First gear of a servo's reduction, on the shaft of a small coreless motor.
- Shaft: 1.5 mm, stepped to a knurled end 1 mm across (1.03 over the knurl) and 2 mm long. The step is z = 0. The shaft can be backed from behind during fitting.
- Wheel to drive: 41 teeth, module 0.3, 20 degrees, profile shift −0.6, tip diameter 12.54 mm, at 7.35 mm centre distance, from z 1.0 to 2.0 mm.
- The motor turns at up to 28,000 rpm and the wheel should then turn at about 5,460 rpm.
- Stall torque 9.5 mN m in both directions, with frequent reversals.
- Room: a 5 mm hole up to z 0.85 mm, and a ceiling at z 2.2 mm.
- Greased.
- 5,000 a year.

28,000 / 5,460 is 5.1, so the pinion has 8 teeth against 41. So few teeth would be undercut at standard depth, which starts below a shift of (17 − 8) / 17 = 0.53. I use +0.6, which also balances the wheel's −0.6 and keeps the 7.35 mm centres.

The tooth load is small: 9.5 / 1.2 = 7.9 N. Brass C360 carries it, and turns and hobs cleanly at this size.

The bore is 1 mm and pressed over the knurl. It leaves 0.5 mm between bore and tooth root; on the full 1.5 mm shaft only 0.25 mm would remain. The pinion is 2 mm long, which uses the whole knurled end and brings its top level with the wheel's. A 0.1 mm chamfer at the foot of the bore starts the press.

The model, in CadQuery:

```python
"""Motor pinion."""

from math import acos, cos, pi, radians, sin, tan
import cadquery as cq


class Gear:
    def __init__(self, module, teeth, shift, tip_d):
        self.module = module
        self.teeth = teeth
        self.shift = shift
        self.tip_d = tip_d

    @property
    def pitch_r(self):
        return self.module * self.teeth / 2

    @property
    def root_r(self):
        return self.pitch_r - self.module * (1.25 - self.shift)


PRESSURE_ANGLE, BACKLASH = 20, 0.01  # backlash: off each gear's teeth
MOTOR_PINION = Gear(0.3, 8, 0.6, 3.26)
EDGE = 0.1  # chamfer of the teeth's top ends and of the bore's foot
MOTOR_PINION_LENGTH = 2
MOTOR_END_D = 1


def polar(r, angle):
    return r * cos(angle), r * sin(angle)


def half_tooth(gear, r, backlash):
    """Half the angle that an involute tooth fills at radius r."""
    angle = radians(PRESSURE_ANGLE)
    roll = acos(min(1, gear.pitch_r * cos(angle) / r))
    thickness = pi / 2 + 2 * gear.shift * tan(angle) - backlash / gear.module
    return thickness / gear.teeth + (tan(angle) - angle) - (tan(roll) - roll)


def teeth(gear, backlash=BACKLASH):
    """A spur gear's outline, with a tooth on +X."""
    tip, root = gear.tip_d / 2, gear.root_r
    foot = max(root, gear.pitch_r * cos(radians(PRESSURE_ANGLE)))
    flank = (foot + tip) / 2
    pitch = 2 * pi / gear.teeth
    at_foot, at_flank, at_tip = [half_tooth(gear, r, backlash) for r in (foot, flank, tip)]
    outline = cq.Workplane("XY").moveTo(*polar(root, -at_foot))
    for middle in (k * pitch for k in range(gear.teeth)):
        if foot > root:
            outline = outline.lineTo(*polar(foot, middle - at_foot))
        outline = (
            outline
            .threePointArc(polar(flank, middle - at_flank), polar(tip, middle - at_tip))
            .threePointArc(polar(tip, middle), polar(tip, middle + at_tip))
            .threePointArc(polar(flank, middle + at_flank), polar(foot, middle + at_foot))
        )
        if foot > root:
            outline = outline.lineTo(*polar(root, middle + at_foot))
        outline = outline.threePointArc(polar(root, middle + pitch / 2), polar(root, middle + pitch - at_foot))
    return outline.close()


def tooth_end(tip_d, z, way):
    """What the chamfer takes from the ends of teeth that run up (1) or down (-1) from z."""
    return (
        cq.Workplane("XZ")
        .polyline([(tip_d / 2 - EDGE, z), (tip_d / 2 + EDGE, z), (tip_d / 2 + EDGE, z + 2 * way * EDGE)])
        .close()
        .revolve(360, (0, 0, 0), (0, 1, 0))
    )


result = (
    teeth(MOTOR_PINION)
    .extrude(MOTOR_PINION_LENGTH)
    .cut(tooth_end(MOTOR_PINION.tip_d, MOTOR_PINION_LENGTH, -1))
    .faces(">Z").workplane(origin=(0, 0, MOTOR_PINION_LENGTH))
    .hole(MOTOR_END_D)
    .faces("<Z").edges(cq.selectors.NearestToPointSelector((0, 0, 0)))
    .chamfer(EDGE)
)
```
